One side of a robot's forearm is an open tray with a small belt drive in it. Close it.

From the wrist axis, on the tray's flat rim, with z pointing to the tool: the rim's outside is a 41 mm radius round the axis, and its sides run back to x = ±39 at z = −124. The rim is 4 mm wide. At z = −124 the elbow begins; it turns against the forearm and must never be touched, and its side stands 10 mm above the rim. Pulleys at (0, 0) and (13, −84) reach 7.5 mm above the rim. M3 threads, 5.5 mm deep, lie at (±32, −116.5), (±34.5, −29) and (0, 36). The forearm is what customers hit things with. Annual need 1,200.

The elbow's side sets the look and the height: 10.5 mm above the rim, so the two surfaces nearly run on. With a 1.8 mm wall the ceiling is 8.7 mm up, 1.2 mm over the pulleys. The outline is flush with the casting's edge: the program takes 1 mm off the forearm's 42 mm, and by the rim the casting's draft has taken as much. The rear edge stops 1.2 mm short of the turning elbow.

Since this is where the arm hits things, the long edge has a 12 mm radius, and the material is PC-ABS, injection moulded and painted.

That radius decides the screw recesses. The front thread is only 5 mm from the cover's edge, where a closed recess would leave a lip of under 1 mm. So each recess is a slot that opens to the edge, with 1.5 mm of wall along its sides. The heads bear 3.5 mm above the rim. At the front a cap screw's head would stand 0.4 mm out of the rounded edge. A button head stays 0.9 mm under it, so all five screws are ISO 7380 M3x8, and none can go in the wrong place. They reach 4.5 mm into the threads.

The part in CadQuery (millimetres):

```python
"""Left forearm cover, drawn in the forearm's frame: the wrist axis is at z = 255 and the rim at y = 37, with y pointing out of the tray."""

import math
import cadquery as cq

FOREARM = 255
DRAFT = 1.5
GAP = 0.6
LIMB_HALF = 47.5
LIMB_ROUND = 12
J4_SEAM = 131
SEAM_HALF = 40
NOSE_R = 42
FORE_SEAM = 37
FORE_COVER_SCREWS = [(-32, 138.5), (32, 138.5), (-34.5, 226), (34.5, 226), (0, 291)]  # M3x8 with button heads; a cap screw's would stand out at the front
FORE_COVER_NOTCHES = [-90, -90, 180, 0, 90]  # the way in which each screw's recess opens to the cover's edge
FORE_COVER_WALL = 1.8
COVER_BLEND = 1.3  # inside, where walls meet: over half of the thickest wall
SEAT = 3.5  # from the rim of a cover to the heads of its screws


def limb(end, less, height, rounding):
    """A round end about the wrist axis, whose tangents pass through the edges of the J4 seam and stop at z = end."""
    dx, dz = SEAM_HALF, J4_SEAM - FOREARM
    turn = math.atan2(dz, dx) + math.acos(NOSE_R / math.hypot(dx, dz))
    radius = NOSE_R - less
    x, z = radius * math.cos(turn), FOREARM + radius * math.sin(turn)
    end_x = x - (end - z) * math.tan(turn)
    return (
        cq.Workplane("XZ", origin=(0, FORE_SEAM, 0))
        .moveTo(-x, z)
        .lineTo(-end_x, end)
        .lineTo(end_x, end)
        .lineTo(x, z)
        .threePointArc((0, FOREARM + radius), (-x, z))
        .close()
        .extrude(-height, taper=10)
        .faces(">Y")
        .edges()
        .fillet(rounding)
    )


def shell(wall):
    rear = J4_SEAM + 2 * GAP + wall
    whole = limb(100, 1 + wall, LIMB_HALF - wall - FORE_SEAM, LIMB_ROUND - wall)
    limits = (
        cq.Workplane("YZ")
        .polyline([(FORE_SEAM, rear), (57, rear + 0.5), (57, 320), (FORE_SEAM, 320)])
        .close()
        .extrude(60, both=True)
    )
    return whole.intersect(limits)


# the outside, with a flat on its rim for the gate
gate = (
    cq.Workplane("XY")
    .box(4.4, 1.4, 1.25, centered=(True, False, False))
    .translate((0, FORE_SEAM, J4_SEAM + 2 * GAP - 0.05))
)
outside = shell(0).union(gate)

# the room, with all corners above its rim rounded
room = shell(FORE_COVER_WALL).faces("<Z").edges("not <Y").fillet(COVER_BLEND)

# bosses and recesses for M3 screws, open to the cover's edge
places = []
for (x, z), notch in zip(FORE_COVER_SCREWS, FORE_COVER_NOTCHES):
    angle = math.radians(notch)
    places.append(cq.Plane(origin=(x, FORE_SEAM, z), xDir=(math.cos(angle), 0, math.sin(angle)), normal=(0, 1, 0)))

for place in places:
    boss = cq.Workplane(place).workplane(offset=-1).center(5, 0).slot2D(19.6, 9.6).extrude(31, taper=-DRAFT)
    room = room.cut(boss)

result = outside.cut(room)

for place in places:
    recess = cq.Workplane(place).workplane(offset=SEAT).center(5, 0).slot2D(16.8, 6.8).extrude(27.5, taper=-DRAFT)
    hole = cq.Workplane(obj=cq.Solid.makeCone(1.7, 1.8, SEAT, place.origin, place.zDir))
    result = result.cut(recess).cut(hole)
```
